Between our robot's black skirt and its white body runs a recessed groove that houses sensors. Design its left half.

Measures: x from mid-length, y from the centre plane, z from the floor.

- Skirt below: 3 mm wall, top edge at z 234, a full oval of 876 x 736 mm. The two are bonded over strips behind the joint.
- White body above: lower edge at z 282, y up to 371. The finished cover drops 13 mm and slides out sideways under it.
- Right half: meets yours at y 0, with a 1 mm gap.
- Five ultrasonic sensors, 16 mm across, at z 269. Seen from x 0, y 0 they lie at 22, 58, 90, 122 and 158 degrees from straight ahead; each faces square out of the surface that it sits in.
- Two laser beams pass through x ±360, y 243, z 276, one to the front and one to the rear. Each lies in a plane that slopes 28 degrees down toward its end of the robot, and is turned 14 degrees outward within that plane.

Water from a gutter drips onto it. 20 a year.

This is a long half ring with a step, at 20 a year: thermoformed in 3 mm ABS, trimmed and drilled on a router, painted black.

The outer wall carries on from the skirt and turns over a 14 mm radius into a ledge at z 253. The ledge runs 34 mm inward and rises by 1 mm on the way, so water runs off outward. Then the neck goes up to z 294, which hides its edge 12 mm behind the white body; the 13 mm drop just frees it. Wall and neck lean by 1.5 and 3 degrees, so the part leaves its mould.

All seven holes lie in the neck and measure 16.5 mm. The five for the sensors are square to the surface, with 0.5 mm of play. The two for the lasers are drilled along their beams, from inside: from outside the tool would cut over 1 mm into the rounded edge of the ledge.

It starts 0.5 mm from the centre plane, its share of the gap.

The model, in build123d:

```python
"""Left shoulder."""

import math
from functools import cache
from build123d import *

WALL = 3  # formed ABS
BOND = 0.15  # glue line between covers
SEAM = 1.0  # gap between the left and the right half
FAR = 1500  # beyond every piece
SKIRT_TOP = 234
SHOULDER_Z = 253
SHOULDER_R = 14
SKIRT_PLAN = (-438, 438, 368, 0.5, 3.45, 3.45)  # rear, front, half width, share of the length behind the widest place, fullness at rear and front
NECK_IN, NECK_TOP = 34, 294  # the dark groove under the white body
CUT = dict(mode=Mode.SUBTRACT, clean=False)
SIDES = (1, -1)  # left, right
SONAR_D, SONAR_Z, SONAR_ANGLES = 16, 269, (22, 58, 90, 122, 158)  # ultrasonic sensors in the groove
GAUGE_AT = (-128, -344.5)
FLOOR_EYE, FLOOR_DIP, FLOOR_SPLAY, FLOOR_WINDOW = (360, 243, 276), 28, 14, 16.5  # where the beam passes the shoulder; degrees down and outward; its hole


def oval(rear, front, half, share, n_rear, n_front, count=48):
    """Points round a full oval, from its left side on."""
    mid, points = rear + share * (front - rear), []
    for k in range(count):
        c, s = -math.sin(2 * math.pi * k / count), math.cos(2 * math.pi * k / count)
        reach, n = (front - mid, n_front) if c > 0 else (mid - rear, n_rear)
        r = (abs(c) ** n + abs(s) ** n) ** (-1 / n)
        points.append(Vector(mid + reach * r * c, half * r * s))
    return points


def inset(points, by):
    """A level ring of points moved inward."""
    return [p + Vector(0, 0, 1).cross(points[(k + 1) % len(points)] - points[k - 1]).normalized() * by for k, p in enumerate(points)]


def ring(points):
    return Wire([Edge.make_spline(points, periodic=True, parameters=list(range(len(points) + 1)))])


def level(plan, z, by=0):
    return ring([p + Vector(0, 0, z) for p in inset(oval(*plan), by)])


def room(x0=-FAR, x1=FAR, y0=-FAR, y1=FAR, z0=-FAR, z1=FAR):
    return Solid.make_box(x1 - x0, y1 - y0, z1 - z0, Plane((x0, y0, z0)))


def round_the_base(profile, radii, wall):
    """The body that a profile (inset, z), rounded at its corners, sweeps round the plan of the base."""
    line = Wire.make_polygon(profile, close=False)
    for corner, radius in zip(profile[1:], radii):
        line = line.fillet_2d(radius, [line.vertices().sort_by_distance((*corner, 0))[0]])
    faces, rings = [], []
    for edge in line.order_edges():
        spots = (0, 1) if edge.geom_type == GeomType.LINE else (0, 0.25, 0.5, 0.75, 1)
        points = [edge @ t + (edge % t).cross(Vector(0, 0, wall)) for t in spots]
        rings += [level(SKIRT_PLAN, p.Y, p.X) for p in points]
        faces += Shell.make_loft(rings[-len(spots):]).faces()
    return Solid(Shell([Face(rings[0]), *faces, Face(rings[-1])]))


@cache
def shoulder_body(wall=0):
    return round_the_base([(-0.5, SKIRT_TOP - 19), (0.5, SHOULDER_Z), (NECK_IN, SHOULDER_Z + 1), (NECK_IN + 3, NECK_TOP + 16)], [SHOULDER_R, WALL], wall)


def drills(seats, d, reach=6):
    return [Solid.make_cylinder(d / 2, 2 * reach, seat.offset(-reach)) for seat in seats]


def on_skin(body, start, way):
    """The plane that touches a body where a line from inside leaves it; its x runs level."""
    hits = body.find_intersection_points(Axis(start, way))
    point, normal = max(hits, key=lambda hit: hit[0].dot(Vector(way)))
    return Plane(point, Vector(0, 0, 1).cross(normal), normal)


def handed(part, side):
    """The left piece as it is, or mirrored for the right."""
    with BuildPart() as piece:
        add(part if side > 0 else part.mirror(Plane.XZ), clean=False)
    return piece.part


@cache
def sonar_seats(side):
    return [on_skin(shoulder_body(), (0, 0, SONAR_Z), (math.cos(math.radians(a)), side * math.sin(math.radians(a)), 0)) for a in SONAR_ANGLES]


def floor_shelf(end, side):
    """The sloping plane through a floor sensor's hole; its x runs out of the front (1) or the rear (-1)."""
    x, y, z = FLOOR_EYE
    return Pos(end * x, side * y, z) * Rot(0, 0, 90 - 90 * end) * Rot(0, FLOOR_DIP, 0)


def floor_beam(end, side):
    """Its x runs along the beam."""
    return floor_shelf(end, side) * Rot(0, 0, end * side * FLOOR_SPLAY)


def floor_windows(side):
    return [Plane(beam.origin, z_dir=beam.x_dir) for end in SIDES for beam in [Plane(floor_beam(end, side))]]


@cache
def gauge_seat():
    return on_skin(shoulder_body(), (*GAUGE_AT, SKIRT_TOP), (0, 0, 1))


@cache
def left_shoulder():
    with BuildPart() as shoulder:
        add(shoulder_body() & room(y0=SEAM / 2, z0=SKIRT_TOP + BOND, z1=NECK_TOP), clean=False)
        add(shoulder_body(WALL), **CUT)
        add(drills(sonar_seats(1), SONAR_D + 0.5) + drills(floor_windows(1), FLOOR_WINDOW, 14), **CUT)
    return shoulder.part


side = 1

blank = handed(left_shoulder(), side)
with BuildPart() as shoulder:
    add(blank, clean=False)
    if side < 0:
        add(drills([gauge_seat()], 8), **CUT)

result = shoulder.part
```
